A robot vacuum cleaner's front caster turns on a 4 mm steel stem, which must snap in from below, turn freely, and come out by a pull of the hand when hair has to be removed. The stem passes up through a tube on the chassis, 8.5 mm in outside diameter; from the tube's top, the stem has a groove 3.2 mm in diameter between 5.5 and 7.3 mm and ends at 9.3 mm. A fixed yoke above the tube leaves a round room 11.4 mm wide up to 1.2 mm, then a hole of 8 mm. Design the piece that holds the stem; 50,000 a year.

I make the holder a cap that presses onto the tube, with a sleeve of spring fingers above it. The cap's bore of 8.44 mm is slightly tight on the tube. Its top is 1.1 mm thick and stays 0.1 mm under the yoke, so the yoke takes the push when the stem snaps in.

Three slots, 2.2 mm wide, divide the sleeve into three fingers. Their beads leave a 3.3 mm opening, which is 0.1 mm wider than the groove, so the stem turns freely. To pass the 4 mm stem, each finger bends out by 0.35 mm over 5.4 mm, a strain of about 2.5 %. Acetal takes that repeatedly and slides well on steel.

The beads slope on both sides: below to let the stem in, and above so that a pull opens them again. The mould's core reaches up to the beads, and the cavity forms the slots.

CAD program (build123d, mm):

```python
"""Caster clip. A cap on the chassis's tube. Its three fingers snap into the stem's groove, and a pull by hand takes the caster out for cleaning. Heights count from the floor: the tube's top is at z = 36 (STEM_Z)."""

import math
from build123d import *

ADD = Mode.ADD
CUT = Mode.SUBTRACT
DRAFT = 1
STEM_D = 4
STEM_Z = 36
CLIP_Z, CLIP_CAP_Z = STEM_Z + 6.5, STEM_Z + 1.1  # the clip's beads and the top of its cap


def rect(x0, x1, y0, y1, r=0):
    with BuildSketch() as sketch:
        with Locations(((x0 + x1) / 2, (y0 + y1) / 2)):
            RectangleRounded(abs(x1 - x0), abs(y1 - y0), r) if r else Rectangle(abs(x1 - x0), abs(y1 - y0))
    return sketch.sketch


def outline(*corners):
    """A polygon; a third number rounds that corner."""
    points = [c[:2] for c in corners]
    area = sum(a[0] * b[1] - a[1] * b[0] for a, b in zip(points, points[1:] + points[:1]))
    with BuildSketch() as sketch:
        Polygon(*(points if area > 0 else points[::-1]), align=None)
        for x, y, r in (c for c in corners if len(c) > 2):
            fillet(sketch.vertices().sort_by_distance((x, y, 0))[0], r)
    return sketch.sketch


def pull(sketch, start, end, mode=ADD, angle=DRAFT, plane=Plane.XY):
    """Extrudes a sketch from one height to another; it narrows on the way by the draft angle."""
    way, base = plane.z_dir * math.copysign(1, end - start), plane.offset(start)
    solids = [Solid.extrude(face, way * abs(end - start)) for face in (base * sketch).faces()]
    if angle:
        solids = [s.draft([f for f in s.faces() if abs(f.normal_at().dot(way)) < 0.01], Plane(base.origin, z_dir=way), angle) for s in solids]
    add(solids, mode=mode)


def spin(section, mode=ADD):
    """Revolves a section in (radius, height) about z."""
    with BuildPart() as feature:
        revolve(Plane.XZ * section, Axis.Z)
    add(feature.part, mode=mode)


def turned(shape, *angles):
    return Sketch() + [Rot(0, 0, a) * shape for a in angles]


STEM_GROOVE = (3.2, CLIP_Z - 1, CLIP_Z + 0.8)
CLIP_BORE, CLIP_BEAD = STEM_D / 2 + 0.25, STEM_GROOVE[0] / 2 + 0.05  # radii
CLIP_LEAD = [(CLIP_BEAD, CLIP_Z - 0.15), (CLIP_BORE - 0.06, CLIP_Z - 1.1), (CLIP_BORE, STEM_Z)]

tube, top = 4.22, CLIP_CAP_Z
with BuildPart() as part:
    spin(outline((tube, STEM_Z), (tube, STEM_Z - 2.6), (tube + 0.3, STEM_Z - 3), (tube + 1.2, STEM_Z - 3), (tube + 1.1, top), (CLIP_BORE + 1.1, top),
                 (CLIP_BORE + 0.95, CLIP_Z + 1.2), (CLIP_BORE, CLIP_Z + 1.2), (CLIP_BEAD, CLIP_Z + 0.15), *CLIP_LEAD))
    pull(turned(rect(1, 5, -1.1, 1.1), 60, 180, 300), CLIP_Z + 2, top, CUT)

result = part.part
```
